- The lower half of a lamp arm's elbow, 16 mm across; it holds the inner arm and bears the upper half's pivot.
- Datum: its top face, depths measured down.
- A bronze thrust washer, 0.5 thick, 15.4 mm across with a 13.1 mm bore, lies between the top face and the upper half.
- Pivot: 12.92 mm across to 1.5 deep, 9 to 4.5, 8.42 to 8.7. A lug 2.9 wide points along the outer arm and reaches 6.35 mm from the axis, down to 4.5 deep. Travel must end 150 degrees either side of straight.
- A 12.5 mm spring pack sits on a floor 9 deep, 5.6 high, pulling with 690 N.
- Inner arm: 12 mm steel tube, axis 16.5 deep, its end bored 10 mm for 6.3 mm. No joint may open into the pack's chamber.
- Leads in a 3.6 mm sleeve leave the pivot and turn into the arm.
- A removable plug, 13.06 mm shank and 15 mm head, closes the bottom.
- Load: 11 N m from the arm.
- 20,000 a year.

The pack needs a 13 mm chamber, which leaves the barrel a 1.5 mm wall. That is too thin to braze an arm into, so barrel and stub are one investment casting in steel, 25.7 mm tall.

The stub is 12 mm across up to 9 mm from the axis, which puts its shoulder 2.5 outside the chamber. There it steps to 9.9 for 6 mm, inside the tube. With its 7 mm bore the step sees about 155 MPa at 11 N m.

The 13 and 8.5 mm seats, the chamber and the track are machined after brazing. The track is 3 wide on a 4.9 mm radius, round a 10.5 mm recess for the lug's root, and runs 150 degrees each way; the metal left on the stub's side is the stop. The stub's mouth and the chamber's lip are chamfered for the leads, and a notch in the bottom edge lets the plug be lifted.

The model, in CadQuery:

```python
"""Elbow socket, drawn upside down: z = 0 is its top face, and z runs down."""

import math

import cadquery as cq

BARREL_D = 16
BARREL_EDGE = 0.3
SEAM = 0.5
RISE, ELBOW_END = 24, 10
SHOULDER = 7  # the elbow's seam, just under the outer arm
PLUG_HEAD = 0.8
PRY_W, PRY_H = 4, 0.8  # a notch under the plug's rim: a screwdriver lifts the plug, to reset the spring pack's ring nut
WIRE_BORE = 5
WIDE_BORE = 7
MOUTH = 0.5
CHAMBER_D = 13
JOURNAL_D = 8.5
SEAT_D = 10.5
END_PLAY = 0.3
PILOT_L = 2
ELBOW_LAND = 9
FOLD_END = 150
TRACK_R = 4.9
TRACK_W = 3
STOP_H = 3
ARM_D = 12
BRAZE_PLAY = 0.1
STUB_AT, STUB_D, STUB_L, STUB_R = 9, 10, 6, 0.8  # the inner arm is brazed over a stub of the elbow's socket, up to its shoulder
SOCKET_ARM = RISE - SHOULDER - SEAM
SOCKET_L = SOCKET_ARM + ELBOW_END - PLUG_HEAD
PILOT_SEAT = PILOT_L - SEAM + END_PLAY


def barrel(length):
    """From its seam at z = 0."""
    return cq.Workplane("XY").circle(BARREL_D / 2).extrude(length).faces("|Z").edges().chamfer(BARREL_EDGE)


def socket(outside, length, land, side):
    """From its seam at z = 0: the seats of pilot and journal, then the chamber for the nut. The notch for its plug is on `side` of x."""
    top = cq.Workplane("XY", origin=(0, 0, length))
    notch = top.center(side * BARREL_D / 2, 0).rect(BARREL_D, PRY_W).extrude(-PRY_H)
    return (
        outside.cut(cq.Workplane("XY").circle(CHAMBER_D / 2).extrude(PILOT_SEAT))
        .copyWorkplane(top)
        .cboreHole(JOURNAL_D, CHAMBER_D, length - land)
        .cut(notch)
    )


STUB = cq.Plane(origin=(0, 0, SOCKET_ARM), xDir=(0, 1, 0), normal=(-1, 0, 0))  # z along the elbow socket's stub
STUB_LIP = cq.Workplane(
    cq.Plane(origin=STUB.toWorldCoords((0, 0, CHAMBER_D / 2 + MOUTH)), xDir=(0, 1, 0), normal=(1, 0, 1))
).workplane(offset=2)  # z out of the chamber's mouth


def elbow_tee():
    """The socket's outside. Its stub keeps the inner arm and its braze out of the nut's chamber."""
    return (
        barrel(SOCKET_L)
        .union(cq.Workplane(STUB).circle(ARM_D / 2).extrude(STUB_AT))
        .edges("not(%CIRCLE or %LINE)")  # where the stub meets the barrel
        .fillet(STUB_R)
        .union(cq.Workplane(STUB).circle((STUB_D - BRAZE_PLAY) / 2).extrude(STUB_AT + STUB_L))
    )


# the track of the stop lug
inner, outer = TRACK_R - TRACK_W / 2, TRACK_R + TRACK_W / 2
end_x, end_y = math.cos(math.radians(FOLD_END)), math.sin(math.radians(FOLD_END))
track = (
    cq.Workplane("XY")
    .moveTo(outer * end_x, -outer * end_y)
    .threePointArc((outer, 0), (outer * end_x, outer * end_y))
    .tangentArcPoint((inner * end_x, inner * end_y), relative=False)
    .threePointArc((inner, 0), (inner * end_x, -inner * end_y))
    .tangentArcPoint((outer * end_x, -outer * end_y), relative=False)
    .close()
    .extrude(PILOT_SEAT + STOP_H)
)
seat = cq.Workplane("XY").circle(SEAT_D / 2).extrude(PILOT_SEAT + STOP_H)

result = (
    socket(elbow_tee(), SOCKET_L, ELBOW_LAND, -1)
    .cut(seat)
    .cut(track)
    .copyWorkplane(cq.Workplane(STUB).workplane(offset=STUB_AT + STUB_L))
    .cskHole(WIDE_BORE, WIDE_BORE + 2 * MOUTH, 90, STUB_AT + STUB_L)
    .cut(STUB_LIP.circle(WIRE_BORE / 2).extrude(WIRE_BORE))  # chamfers the lip that the leads lie on
)
```
